A toy frog hops by kicking its hind legs back against the floor, and each leg needs a foot that grips.

- The leg ends in a flat plastic peg, 1.8 x 3.4 mm, with edges rounded 0.4. The leg widens 6.5 mm behind the peg's tip.
- With the leg stretched, the peg slopes 28 degrees down to its tip. The floor is then 3.4 mm below the point on the peg's axis that lies 1.8 mm behind the tip. With the leg folded the peg is about level.
- The two feet together push with about 0.6 N in a kick, some 30 times a minute.
- A child fits the foot by hand, without glue, and it must not shake off.
- It works on smooth tables and paving, in full sun.
- 200,000 a year.

Grip, sunlight and a glueless fit all point to silicone rubber, compression moulded. The pocket is 1.5 x 3.1 mm, 0.3 smaller each way than the peg, so the foot is stretched on and holds by its own squeeze. It is 6.1 deep, which leaves 0.4 mm before the leg widens.

The front is half a ball of 3.4 mm radius, centred 1.8 mm behind the peg's tip. That puts the sole on the floor at the stretched angle, with 1.6 mm of rubber ahead of the tip. Behind the ball come a short barrel, a groove 0.8 wide and a rim 7.4 across. When the leg folds and the peg comes level, the rim reaches the floor too.

The mould parts at the rim, and the soft ball is stripped out of its cavity past the groove, so no slides are needed. The rim's edges are rounded 0.6.

CAD program (CadQuery, mm):

```python
"""Foot. A rubber cap; the origin is the middle of its ball."""

import math

import cadquery as cq

SHANK_T = 1.8
SHANK_EDGE_R = 0.4
FOOT_R = 3.4
FOOT_BARREL, FOOT_GROOVE, FOOT_NECK_R, FOOT_RIM, FOOT_RIM_R = 1.9, 0.8, 2.7, 1.6, 3.7
FOOT_BACK = FOOT_BARREL + FOOT_GROOVE + FOOT_RIM
TOE_W, TOE_L = 3.4, 1.8  # the shank's peg, and how far it reaches past the middle of the foot's ball
FOOT_STRETCH, FOOT_RIM_EDGE_R = 0.3, 0.6

rim = FOOT_BARREL + FOOT_GROOVE
foot = (
    cq.Workplane("XZ")
    .moveTo(0, -FOOT_R)
    .threePointArc((FOOT_R * math.sqrt(0.5), -FOOT_R * math.sqrt(0.5)), (FOOT_R, 0))
    .lineTo(FOOT_R, FOOT_BARREL)
    .lineTo(FOOT_NECK_R, FOOT_BARREL)
    .lineTo(FOOT_NECK_R, rim)
    .lineTo(FOOT_RIM_R, rim)
    .lineTo(FOOT_RIM_R, FOOT_BACK)
    .lineTo(0, FOOT_BACK)
    .close()
    .revolve(360, (0, 0, 0), (0, 1, 0))
    .edges(cq.selectors.RadiusNthSelector(-1))
    .fillet(FOOT_RIM_EDGE_R)
)
pocket = (
    cq.Workplane("XY")
    .workplane(offset=-TOE_L)
    .rect(SHANK_T - FOOT_STRETCH, TOE_W - FOOT_STRETCH)
    .extrude(TOE_L + FOOT_BACK)
    .edges("|Z")
    .fillet(SHANK_EDGE_R)
)

result = foot.cut(pocket)
```
